- Second link of a robot arm: joins the elbow to a lifting quill and carries the lift drive. 300 a year.
- Datum: elbow axis, z = 0 at the first link's underside.
- Elbow: bearing ring 60 outside at z = 43–53. Above it a drive hub stands on z = 84, with a 16 mm pilot and eight M5 screws on a 24 mm circle.
- Quill at x = 270: two bearings, 52 outside, at z = 0–7 and 53–60.
- On z = 100: screw housing at x = 228 (M4 at ±9, ±26) and motor plate at x = 148. Their pulleys and belt hang down to z = 68.
- An upright, 32 wide, stands against x = 305 from z = 7 to 100.
- It folds ±137° over the first link, which lies below z = 32 near the elbow, with a stop block up to z = 43. Beyond 57 mm the first link rises to z = 110 as a wedge.
- Loads: 74 N m at the elbow, 480 N of screw thrust.

Milling this from solid would turn most of an 8.3 kg block into chips, so it is a cored A356 sand casting, machined at its seats and painted.

The fold sets the outline. Near the elbow there is only a 72 mm boss and a narrow neck above z = 45, which passes 2 mm over the stop block. From x = 79 a belly reaches down to z = −3 and carries the lower quill bearing.

Cores leave side walls of about 7 to 10 mm and a floor of 9 mm. A 41 mm wide opening in the roof lets the pulleys and belt hang inside. The rims beside it carry the motor plate and the screw housing. Under that housing they are about 17 mm thick, more than the walls that feed them, so a chill lies on each flank in the mould.

The boss face is at z = 43.4, so a clamp ring bears on the bearing and not on the casting. An 8 mm dowel hole beside the boss takes the stop's blow. The front is milled flat at x = 305 for the upright.

CAD program (CadQuery, mm):

```python
"""Forearm."""

import math
import cadquery as cq

FOREARM = 270
STAND_OFF = 0.4  # a cap bears on its bearing and stands this far off the housing: a pair of rings may be 0.24 under its width
COVER_T = 1.2
SIZE_20 = dict(bore=16, cup_pcd=24, cup_screws=(5, 8))
IDLER_2_X = 181
BOSS_D, BOSS_FROM, BOSS_TO, NECK_FROM, FORE_H, FORE_HALF, FORE_FLOOR = 72, 43, 103, 45, 100, 32, -3
BOSS_FACE, BOSS_FLOOR, BOSS_ROOF, ROOM_TOP = BOSS_FROM + STAND_OFF, 64, 84, 86
PROW = 79
BELLY = 111
TAB_X = 190
LIP_H = 7
TRAY_LIP = 2
TOWER_FRONT = 319
TOWER_HALF = 39
TOWER_R = 23
BOX_FROM = 80
BOX_HALF = FORE_HALF - COVER_T
SPINE_X = 305
SCREW_X = 228
SPLINE_TOP = 60
PITCH = {3: 0.5, 4: 0.7, 5: 0.8, 6: 1, 8: 1.25, 10: 1.5}


def polar(r, angle):
    return r * math.cos(math.radians(angle)), r * math.sin(math.radians(angle))


def bolt_circle(d, count, start=0):
    return [polar(d / 2, start + 360 * i / count) for i in range(count)]


def corners(dx, dy):
    return [(i * dx, j * dy) for i, j in ((1, 1), (-1, 1), (-1, -1), (1, -1))]


def both_sides(*points):
    return [(x, side * y) for x, y in points for side in (1, -1)]


def facing(way, points):
    """Places on a face that looks the given way; a hole or a screw goes in against it."""
    return [cq.Plane(origin=point, normal=way).location for point in points]


def above(points, z):
    return [cq.Location((x, y, z)) for x, y in points]


def below(points, z):
    return [cq.Location((x, y, z), (1, 0, 0), 180) for x, y in points]


def flanks(half, points):
    """Places on both sides of a link, from (x, z) pairs."""
    return [facing((0, side, 0), [(x, side * half, z)])[0] for x, z in points for side in (1, -1)]


def within(frame, places):
    return [frame * place for place in places]


def mirrored(points):
    """A closed outline from its half; a point with y = 0 stands once."""
    return points + [(p[0], -p[1], *p[2:]) for p in reversed(points) if p[1]]


def oblong(x0, x1, y0, y1, r=0):
    return [(x, y, r) if r else (x, y) for x, y in ((x0, y0), (x1, y0), (x1, y1), (x0, y1))]


def square(size, r=0, x=0, y=0):
    return oblong(x - size / 2, x + size / 2, y - size / 2, y + size / 2, r)


def layer(points, start, end):
    """Extrudes an outline of (x, y) or (x, y, radius) corners between two levels."""
    runs = []
    for i, (x, y, *radius) in enumerate(points):
        here = cq.Vector(x, y)
        if not radius:
            runs.append((here, here))
            continue
        back = (cq.Vector(*points[i - 1][:2]) - here).normalized()
        ahead = (cq.Vector(*points[(i + 1) % len(points)][:2]) - here).normalized()
        leg = radius[0] / math.tan(back.getAngle(ahead) / 2)
        runs.append((here + back * leg, here + ahead * leg))
    outline = cq.Workplane("XY", origin=(0, 0, start)).moveTo(runs[0][1].x, runs[0][1].y)
    for into, out in runs[1:] + runs[:1]:
        outline = outline.lineTo(into.x, into.y)
        if into is not out:
            outline = outline.tangentArcPoint((out.x, out.y), relative=False)
    return outline.close().extrude(end - start)


def turned(places, profile):
    """A round cutter at every place, from the (radius, height) corners of its half section."""
    cutter = cq.Workplane("XZ").polyline(profile).close().revolve(360, (0, 0, 0), (0, 1, 0)).val()
    return cq.Workplane("XY").pushPoints(places).eachpoint(lambda place: cutter.moved(place))


def bore(places, d, depth):
    return turned(places, [(0, 0), (d / 2, 0), (d / 2, -depth), (0, -depth)])


def seat(places, d, depth):
    """A bore with a lead-in."""
    return turned(places, [(0, 0), (d / 2 + 0.5, 0), (d / 2, -0.5), (d / 2, -depth), (0, -depth)])


def drill(places, d, depth):
    """A blind hole that ends in the drill's point."""
    tip = d / 2 / math.tan(math.radians(70))
    return turned(places, [(0, 0), (d / 2, 0), (d / 2, -depth), (0, -depth - tip)])


def tap(places, m, depth):
    """A blind thread, drilled a little deeper than it is tapped."""
    r, drilled = (m - PITCH[m]) / 2, depth + 1.6 * PITCH[m]
    tip = r / math.tan(math.radians(70))
    return turned(places, [(0, 0), (m / 2, 0), (m / 2, -depth), (r, -depth), (r, -drilled), (0, -drilled - tip)])


MIDDLE = [(0, 0)]
FOREARM_EARTH = (86, -13.5)
SUCTION_AT = (226, -10)
STOP_RING_BOLTS = bolt_circle(66, 8, 22.5)
TENSION_BOLTS = [(21, 21), (-21, 21)]
TENSION_HALF = 26
LUG_DOWEL = (41.5, 0)
MOTOR_PLATE_BOLTS = both_sides((112.5, 25))
STAY_BOLTS = both_sides((188, 25))
SCREW_HOUSING_BOLTS = corners(9, 26)
RETAINER_BOLTS = corners(21, 21)
SPINE_BOLTS, SPINE_DOWELS = [(y, z) for z in (22, 88) for y in (9, -9)], [(0, 14), (0, 94)]
SCREW_HOUSING_DOWELS = both_sides((0, 26))
TAB_SCREWS = [(195, 90), (195, 14)]
TRAY_SCREW_H = 2
NOSE_SCREW_Y = 4.2
LEDGE_SCREWS = both_sides((200.3, 27.3))
AHEAD = (1, 0, 0)
BEHIND = (-1, 0, 0)


def cup_bolts(size):
    return bolt_circle(size["cup_pcd"], size["cup_screws"][1])


BOX_SCREWS = facing(BEHIND, [(BOX_FROM, 0, FORE_H + 5)])
TRAY_HALF, TRAY_NOSE = TOWER_HALF + COVER_T, TOWER_FRONT + COVER_T
TRAY_SCREWS = (flanks(FORE_HALF - TRAY_LIP, [(120, TRAY_SCREW_H), (195, TRAY_SCREW_H)]) + flanks(TRAY_HALF - TRAY_LIP, [(260, TRAY_SCREW_H)])
               + facing(AHEAD, [(TRAY_NOSE - TRAY_LIP, side * NOSE_SCREW_Y, TRAY_SCREW_H) for side in (1, -1)]))
COVER_THREAD = 6.2
ELBOW_ROLLER_W = 10
BLOCK_HALF = TRAY_HALF - TRAY_LIP


def forearm_front(half=FORE_HALF):
    """From the motor cover to the nose: rebated for the shells' tabs, then filling the tower."""
    tabs = [(TAB_X, half), (TAB_X, BOX_HALF), (209, BOX_HALF)] if half > BOX_HALF else [(209, half, 12)]
    return [*tabs, (227, BLOCK_HALF, 12), (TRAY_NOSE - TRAY_LIP, BLOCK_HALF, TOWER_R + COVER_T - TRAY_LIP)]


def neck_outline():
    return mirrored([(0, 15.5), (BELLY, FORE_HALF), *forearm_front()])


def belly_outline():
    return mirrored([(PROW, 0, 6), (BELLY, FORE_HALF), *forearm_front()])


def forearm_room():
    """What the core leaves, as (outline, from, to)"""
    return [(mirrored([(92, 0, 6), (115, 24, 6), (212, 24, 12), (226, 30, 6), (236, 30, 4)]), FORE_FLOOR + 9, ROOM_TOP),
            (mirrored([(50, 14.8, 6), (BELLY + 8, 24, 6)]), NECK_FROM + 8, ROOM_TOP),
            (oblong(226, 252, -28, 28, 4), SPLINE_TOP + 2, ROOM_TOP),
            (oblong(90, 255, -20.5, 20.5, 8), ROOM_TOP, FORE_H)]


LUG = oblong(BOX_FROM, 89, -8, 8, 2)


def make_forearm():
    arm = (
        cq.Workplane("XY", origin=(0, 0, BOSS_FACE)).circle(BOSS_D / 2).extrude(BOSS_TO - BOSS_FACE)
        .union(layer(neck_outline(), NECK_FROM, FORE_H))
        .union(layer(belly_outline(), FORE_FLOOR, NECK_FROM))
        .union(layer(LUG, FORE_H, FORE_H + 10))  # for the motor cover's seam
    )
    # for the tray's lip
    kept = mirrored([(BELLY - 12, FORE_HALF - TRAY_LIP), *forearm_front(FORE_HALF - TRAY_LIP)])
    rebate = layer(oblong(BELLY - 2, 330, -45, 45), FORE_FLOOR, LIP_H).cut(layer(kept, FORE_FLOOR, LIP_H))
    arm = arm.cut(rebate).cut(layer(oblong(SPINE_X, 330, -45, 45), LIP_H, FORE_H))
    for outline, start, end in forearm_room():
        arm = arm.cut(layer(outline, start, end))
    # elbow: roller ring below, hub above
    arm = (
        arm.cut(seat(below(MIDDLE, BOSS_FACE), 60, ELBOW_ROLLER_W - STAND_OFF))
        .cut(bore(below(MIDDLE, BOSS_FACE), 53, BOSS_FLOOR - BOSS_FACE))
        .cut(tap(below(STOP_RING_BOLTS, BOSS_FACE), 3, 7))
        .cut(bore(above(MIDDLE, BOSS_TO), 60, BOSS_TO - BOSS_ROOF))
        .cut(seat(above(MIDDLE, BOSS_ROOF), SIZE_20["bore"], BOSS_ROOF - BOSS_FLOOR))
        .cut(drill(below([LUG_DOWEL], NECK_FROM), 8, 12))
        .cut(tap(above(cup_bolts(SIZE_20), BOSS_ROOF), 5, 11.5))
    )
    # quill
    quill = cq.Location((FOREARM, 0, 0))
    arm = (
        arm.cut(layer(square(55, 6.5, FOREARM), SPLINE_TOP, FORE_H))
        .cut(seat(within(quill, above(MIDDLE, SPLINE_TOP)), 52, SPLINE_TOP))
        .cut(bore([quill], 47, -FORE_FLOOR))
        .cut(tap(within(quill, above(RETAINER_BOLTS, SPLINE_TOP)), 3, 7))
    )
    # lift, belt and covers
    screw, idler = cq.Location((SCREW_X, 0, 0)), cq.Location((IDLER_2_X, 0, 0))
    return (
        arm.cut(tap(above(MOTOR_PLATE_BOLTS + STAY_BOLTS, FORE_H), 4, 9.2))
        .cut(tap(within(screw, above(SCREW_HOUSING_BOLTS, FORE_H)), 4, 9.2))
        .cut(drill(within(screw, above(SCREW_HOUSING_DOWELS, FORE_H)), 5, 6.5))
        .cut(bore(facing(AHEAD, [(SPINE_X, y, z) for y, z in SPINE_BOLTS]), 5, 13))
        .cut(drill(facing(AHEAD, [(SPINE_X, y, z) for y, z in SPINE_DOWELS]), 5, 5.5))
        .cut(bore(below([SUCTION_AT], FORE_FLOOR), 10, 10))  # M10 x 1: a tee's nozzle draws on the tray, and its open branch on the tower
        .cut(layer(oblong(IDLER_2_X - TENSION_HALF - 0.3, IDLER_2_X + TENSION_HALF + 0.3, -45, 45), FORE_FLOOR, FORE_FLOOR + 2))
        .cut(bore(within(idler, below(TENSION_BOLTS, FORE_FLOOR + 2)), 4, 7))
        .cut(tap(TRAY_SCREWS, 4, 7.2))
        .cut(tap(BOX_SCREWS, 4, COVER_THREAD))
        .cut(tap(above([FOREARM_EARTH], FORE_H), 4, 8))
        .cut(tap(above(LEDGE_SCREWS, FORE_H), 3, 5.5))
        .cut(bore(flanks(BOX_HALF, TAB_SCREWS), 4, 11))
    )


result = make_forearm()
```
